When a therapy glove straightens a weak middle finger, something under the finger has to lift it, and the wearer must still be able to feel and grip a cup through it. Design that underside. Its open end is at X = 0 and Z = 0 is the side-seam line there; the seam rises 6 mm over 64 mm to the closed tip, where it meets the upper cloth edge to edge. The finger is 18 mm wide at the open end and 16 at X = 50. Its underside lies at Z = -16.5 at X = 10, -12.5 at X = 28 and -5 at X = 50. The lifted load is 2 N at the fingertip. Make 10,000 a year; they get sweaty and are wiped clean.

With only 2 N to lift, feel and fit decide this piece. It is a single layer of 2 mm knit-faced neoprene with nothing stiff on it, so the finger pad bends freely round a cup.

It is die-cut from a flat pattern and set over half a finger form. The section is close to an ellipse, which follows the round pad without loose corners that would fold in the grip. The panel gets shallower toward the tip as the finger does, and closes there in a dome.

The open end is cut square to the side seams. No drive is anchored on this side, so the cloth stops at the mouth and leaves the palm bare. The long edges lie in the plane of the upper cloth's edges and butt against them: an over-edge seam then joins the two without a double thickness beside the finger.

The model, in FreeCAD:

```python
"""Middle palm panel. The open end, X = 0 in the brief, lies at X = 61 here; Y and Z are the same."""

import math
import FreeCAD as App
import Part
from FreeCAD import Vector

CLOTH = 2  # faced neoprene and loop fabric
ROOT = 61  # X of a stall's mouth, along its digit
STALL = ([(45, -11, 11, -19, 10, 0), (71, -11, 11, -18.5, 10, 0), (89, -11, 11, -14.5, 10, 2), (100, -10.5, 10.5, -11, 10, 3.5), (111, -10, 10, -7, 11.5, 5)], (125, 0, 6))
FULL = (3.2, 2.3)  # how full a stall's back and palm side are; 2 is an ellipse
DOME = (0.93, 0.8, 0.6, 0.38, 0.14)  # how a stall narrows to its tip
EVEN = [k / 24 for k in range(25)]
FAR = 200  # well outside the glove


def oval(x, y0, y1, z0, z1, mid):
    """Points round a section across X, from the palm side over -Y; marks are fractions of a turn."""
    points = []
    for mark in EVEN[:-1]:
        across, up = -math.sin(2 * math.pi * mark), -math.cos(2 * math.pi * mark)
        n = FULL[up < 0]
        r = (abs(across) ** n + abs(up) ** n) ** (-1 / n)
        points.append(Vector(x, (y0 + y1 + (y1 - y0) * r * across) / 2, mid + r * up * (z1 - mid if up > 0 else mid - z0)))
    return points


def eased(rings, count):
    """Sections at even steps, on curves that pass through the given ones and never overshoot them."""
    rows = [[v for p in ring for v in p] for ring in rings]
    steps = [math.dist(a, b) for a, b in zip(rows, rows[1:])]
    rates = [[(v - u) / h for u, v in zip(a, b)] for a, b, h in zip(rows, rows[1:], steps)]
    slopes = [rates[0], *([2 * p * q / (p + q) if p * q > 0 else 0 for p, q in zip(a, b)] for a, b in zip(rates, rates[1:])), rates[-1]]
    out = []
    for i in range(count):
        s, k = i * sum(steps) / (count - 1), 0
        while k < len(steps) - 1 and s > steps[k]:
            s, k = s - steps[k], k + 1
        t, h = s / steps[k], steps[k]
        r = [(1 + 2 * t) * (1 - t) ** 2 * a + t * (1 - t) ** 2 * h * p + t * t * (3 - 2 * t) * b + t * t * (t - 1) * h * q for a, b, p, q in zip(rows[k], rows[k + 1], slopes[k], slopes[k + 1])]
        out.append([Vector(*r[j : j + 3]) for j in range(0, len(r), 3)])
    return out


def sections():
    """The sections of the stall."""
    rows, (tip, y, z) = STALL
    x, *last = rows[-1]
    dome = [(x + (tip - x) * math.sqrt(1 - f * f), *(c + (v - c) * f for v, c in zip(last, (y, y, z, z, z)))) for f in DOME]
    return eased([oval(*row) for row in rows + dome], 26)


def skin(rings):
    """The solid through those sections."""
    wires = []
    for ring in rings:
        line = Part.BSplineCurve()
        line.interpolate(Points=ring, PeriodicFlag=True, Parameters=EVEN)
        wires.append(Part.Wire([line.toShape()]))
    return Part.makeLoft(wires, True, False, False, 8)


def outward(face, point):
    u, v = face.Surface.parameter(point)
    return face.normalAt(u, v).normalize()


def inset(rings, outside, depth):
    """The sections, depth under the glove's outside."""
    inner = [[p - outward(outside, p) * depth for p in ring] for ring in rings]
    for k in (0, -1):  # the ends stay flat
        a, b, c = rings[k][:: len(rings[k]) // 3][:3]
        way = (b - a).cross(c - a).normalize()
        middle = sum(inner[k], Vector()) / len(inner[k])
        inner[k] = [p - way * (p - middle).dot(way) for p in inner[k]]
    return inner


def seam_place():
    """The plane in which a stall's two panels meet, from its mouth to its tip; the mouth stands square to it."""
    rows, (tip, _, z) = STALL
    start = Vector(ROOT, 0, rows[0][-1])
    along = Vector(tip, 0, z) - start
    return App.Placement(start, App.Rotation(Vector(1, 0, 0), along))


rings = sections()
outer = skin(rings)
outside = max(outer.Faces, key=lambda f: f.Area)
inner = skin(inset(rings, outside, CLOTH))

# the palm panel lies below the seam plane, from the mouth on
below = Part.makeBox(FAR, 2 * FAR, FAR, Vector(0, -FAR, -FAR))
below.Placement = seam_place().multiply(below.Placement)

result = outer.common(below).cut(inner)
Part.show(result)
```
